This gear sits on the output shaft of a steering reducer and turns a large ring gear that swivels a vehicle's drive wheel. Heights are from the ring gear's underside.

- Ring gear: 140 external teeth, module 2, 20° pressure angle, from 0 to 22 mm; shaft centres 162 mm apart.
- Shaft: comes from above, Ø20 with a 6 mm parallel key; shoulder at 35 mm, tip at 8 mm, M6 thread in the tip.
- A plate covers everything from 36 mm up.
- Peak torque 86 N m, either way, with frequent reversals.
- Greased but open to warehouse dust.
- Must come off from below without a puller on the teeth.
- 400 a year.

Centres and module leave one tooth count: 162 − 140 = 22. At the 22 mm pitch radius, 86 N m is 3.9 kN on the teeth. The gear starts 2 mm above the ring's underside, so 20 mm of face work together, and the root stress is about 3,900/(20 × 2 × 0.33) = 300 MPa. With reversals and dust I want hard flanks on a tough core: 16MnCr5, hobbed, then case hardened.

The toothed length is 27 mm. Above it a Ø36 hub, 6 mm long, reaches the shaft's shoulder; it is smaller than the Ø39 tooth root, so the hob runs out freely over it.

A Ø28.5 recess, 5 mm deep, in the lower end takes a clamping washer. Its floor lies 1 mm below the shaft's tip, so the washer clamps the gear and not the shaft. The keyway is broached through the Ø20 bore.

CAD program (build123d, mm):

```python
"""Steering pinion. Its z = 0 is its lower end, 2 mm above the ring gear's underside."""

from math import acos, cos, degrees, pi, radians, sin, tan
from build123d import *

KEYS = {5: (5, 3, 2.3), 6: (6, 3.5, 2.8), 10: (8, 5, 3.3)}  # DIN 6885 by width: height, depth in the shaft and in the hub
RING_MODULE = 2
STEER_TEETH = 22
RING_BACKLASH = 0.12
STEER_FACE = 27
STEER_HUB_D = 36
STEER_HUB_L = 6
END_WASHER_D = 28
END_WASHER_T = 5
REDUCER_SHAFT = 20
Z = Vector(0, 0, 1)


def polar(radius, angle):
    return radius * cos(radians(angle)), radius * sin(radians(angle))


def corners(profile):
    """(radius, z) round a turned section that is given as (diameter, z) or (diameter, z, chamfer)."""
    points, out = [Vector(p[0] / 2, p[1]) for p in profile], []
    for k, p in enumerate(points):
        if len(profile[k]) == 2:
            out.append(p)
        else:
            out += [p + (points[j % len(points)] - p).normalized() * profile[k][2] for j in (k - 1, k + 1)]
    return [(p.X, p.Y) for p in out]


def half_section(profile):
    return Face(Wire.make_polygon([(r, 0, z) for r, z in corners(profile)]))


def keyway(bore_d, width):
    """Through a hub, on the +x side of its bore."""
    Box(bore_d / 2 + KEYS[width][2], width, 200, align=(Align.MIN, Align.CENTER, Align.CENTER), mode=Mode.SUBTRACT)


def gear_outline(module, teeth, backlash):
    """Involute teeth of 20 degrees; one stands on +x."""
    pitch = module * teeth / 2
    base, root, tip = pitch * cos(radians(20)), pitch - 1.25 * module, pitch + module
    involute = lambda r: tan(a := acos(min(base / r, 1))) - a
    half = lambda r: degrees((pi * module / 2 - backlash) / (2 * pitch) + involute(pitch) - involute(r))
    foot, edges = max(base, root), []
    flank = (foot, pitch, tip)
    for k in range(teeth):
        mid, step = k * 360 / teeth, 360 / teeth
        for side in (-1, 1):
            edges.append(Edge.make_three_point_arc(*[polar(r, mid + side * half(r)) for r in flank]))
            if foot > root:
                edges.append(Edge.make_line(*[polar(r, mid + side * half(r)) for r in (root, foot)]))
        edges.append(Edge.make_three_point_arc(*[polar(tip, mid + a) for a in (-half(tip), 0, half(tip))]))
        edges.append(Edge.make_three_point_arc(*[polar(root, mid + a) for a in (half(root), step / 2, step - half(root))]))
    return Face(Wire(edges))


STEER_PINION_L = STEER_FACE + STEER_HUB_L
STEER_PINION = [(END_WASHER_D + 0.5, 0, 0.5), (RING_MODULE * (STEER_TEETH + 2), 0), (RING_MODULE * (STEER_TEETH + 2), STEER_FACE),
                (STEER_HUB_D, STEER_FACE), (STEER_HUB_D, STEER_PINION_L, 0.5), (REDUCER_SHAFT, STEER_PINION_L, 0.5), (REDUCER_SHAFT, END_WASHER_T), (END_WASHER_D + 0.5, END_WASHER_T)]


def cut_teeth(module, teeth, backlash, z, face):
    """Takes the gaps out of a turned blank."""
    gaps = Face(Wire.make_circle(module * (teeth + 4) / 2), [gear_outline(module, teeth, backlash).outer_wire()])
    extrude(Pos(0, 0, z) * gaps, face, dir=Z, mode=Mode.SUBTRACT)


with BuildPart() as pinion:
    revolve(half_section(STEER_PINION), Axis.Z)
    cut_teeth(RING_MODULE, STEER_TEETH, RING_BACKLASH, 0, STEER_FACE)
    keyway(REDUCER_SHAFT, 6)

result = pinion.part
```
